A floor robot rests its nose on one small trailing wheel in a swivelling fork.

- Axle: fixed steel pin, 2 mm, 9 mm above the floor.
- Room in the fork: 21 mm between the cheeks; 9.7 mm from the pin to the nearest wall.
- Load: 5 N, with knocks at sills.
- Speed: 0.3 m/s on hard floor and carpet. The fork swivels under load at every turn, and the wheel must not mark the floor.
- Hair, grit and damp get in; nobody will oil it.
- Quantity: 60,000 a year.

Running dry on a steel pin suggests acetal, which needs no bush. The load is small: even on only the middle 5 mm of the bore, 5 N/(2 × 5 mm) is 0.5 MPa.

The pin's height fixes the diameter at 18 mm. The hub is 20 wide, which leaves 0.5 mm at each cheek and keeps the wheel from tilting. The tread is a barrel: only about 3 mm in the middle is flat, and it falls 0.9 mm toward each edge, so little of it scrubs when the fork swivels.

A solid wheel this thick would sink as it cools. Instead a hub with walls of 1.5 to 1.8 mm and a rim of up to 2.7 mm are joined by a 2 mm web in the middle. The mould parts at the crown and cores both sides. The bore therefore opens from 2.16 mm at the middle to 2.36 at the ends.

The model, in build123d:

```python
"""Caster wheel, laid on its side: its axle runs along z, and the origin is at the wheel's middle."""

from build123d import *

CASTER_D = 18
CASTER_W = 20


def poly(*corners):
    """A face through corners (x, y) or (x, y, radius)."""
    face = Face(Wire.make_polygon([(x, y, 0) for x, y, *_ in corners]))
    for x, y, *radius in corners:
        if radius and radius[0]:
            face = face.fillet_2d(radius[0], [face.vertices().sort_by_distance((x, y, 0))[0]])
    return face if face.normal_at().Z > 0 else -face


def spun(shape, angle, about=(0, 0)):
    return shape.rotate(Axis((*about, 0), (0, 0, 1)), angle)


def turned(profile, about=(0, 0), start=0, sweep=360):
    """A profile of (radius, z) or (radius, z, fillet), revolved about an upright axis."""
    section = Plane.XZ * (profile if isinstance(profile, Face) else poly(*profile)).face()
    return spun(Solid.revolve(section, sweep, Axis.Z), start).translate((*about, 0))


r, half = CASTER_D / 2, CASTER_W / 2
with BuildPart() as part:
    add(turned([(1.08, 0), (1.18, -half), (2.7, -half), (2.9, -1), (r - 2.7, -1), (r - 2.4, -half + 0.4), (r - 0.9, -half + 0.4, 0.6), (r, -3, 20), (r, 3, 20), (r - 0.9, half - 0.4, 0.6), (r - 2.4, half - 0.4), (r - 2.7, 1), (2.9, 1), (2.7, half), (1.18, half)]))

result = part.part
```
